In a cooking machine, nine of these lead liquid seasonings and starch slurry from the chamber's wall to a tilting pot.

- Each passes square through a carrier plate 4.8 mm thick. Behind the plate's back face a hose barb for 6 mm tube takes 4 mm of it.
- The outlet lies on the pot's centre plane, 227 mm from that back face, and points at the tilt axis.
- The tilt axis runs parallel to the hole, 350 mm from it. The pot's housing swings at a radius of 311 mm and must not touch.
- Neighbouring tubes stand 12 mm apart.
- Oil, soy sauce, vinegar and brine arrive through hoses of 4 mm bore.
- Taken out with the plate for cleaning.
- 3,600 a year.

The barb asks for 6 mm outside. A 1 mm wall leaves a 4 mm bore, equal to the hose, so the tube itself does not throttle thick oil. Stainless steel suits a food line that is handled and washed, but not 304: brine and soy sauce stand in the tube between doses, and their salt pits it. The tube must be made of 316L, in the same size, and flushed with water at each cleaning.

One bend is enough. The tube runs 231 mm to the pot's centre plane, including the 4 mm for the barb, then turns 90 degrees toward the tilt axis. The bend radius is 18 mm, three times the diameter, which keeps the bore open. A straight end of 14 mm aims the jet.

Bend and end together reach 32 mm inward. The outlet then stands 318 mm from the axis, 7 mm clear of the swinging housing. All nine are alike; their direction comes from how they are set in the plate.

CAD program (FreeCAD, mm):

```python
"""Nozzle tube.

The origin is the tube's end in the barb, 4 mm behind the carrier plate's back face; x runs to the pot's centre plane, and -z points to the tilt axis.
"""

import FreeCAD as App
import Part
from FreeCAD import Vector

CHAMBER_X = (72, 528)
NOZZLE_GASKET = 1.5
NOZZLE_BLOCK_X = CHAMBER_X[0] + 0.8 * NOZZLE_GASKET
BARB_SOCKET = 4
NOZZLE_D, NOZZLE_WALL, NOZZLE_START, NOZZLE_BEND, NOZZLE_LEG = 6, 1, NOZZLE_BLOCK_X - BARB_SOCKET, 18, 14


def bent_tube(reach, leg, r, d, wall):
    x_dir, y_dir = Vector(1, 0, 0), Vector(0, 1, 0)
    circles = [Part.Wire(Part.makeCircle(radius, Vector(0, 0, 0), x_dir)) for radius in (d / 2, d / 2 - wall)]
    ring = Part.makeFace(circles, "Part::FaceMakerBullseye")
    straight = reach - r
    centre = Vector(straight, 0, -r)
    bend_start = ring.translated(Vector(straight, 0, 0))
    bend_end = bend_start.rotated(centre, y_dir, 90)

    inlet = ring.extrude(Vector(straight, 0, 0))
    bend = bend_start.revolve(centre, y_dir, 90)
    outlet = bend_end.extrude(Vector(0, 0, -leg))
    return inlet.multiFuse([bend, outlet]).removeSplitter()


reach = sum(CHAMBER_X) / 2 - NOZZLE_START

result = bent_tube(reach, NOZZLE_LEG, NOZZLE_BEND, NOZZLE_D, NOZZLE_WALL)
Part.show(result)
```
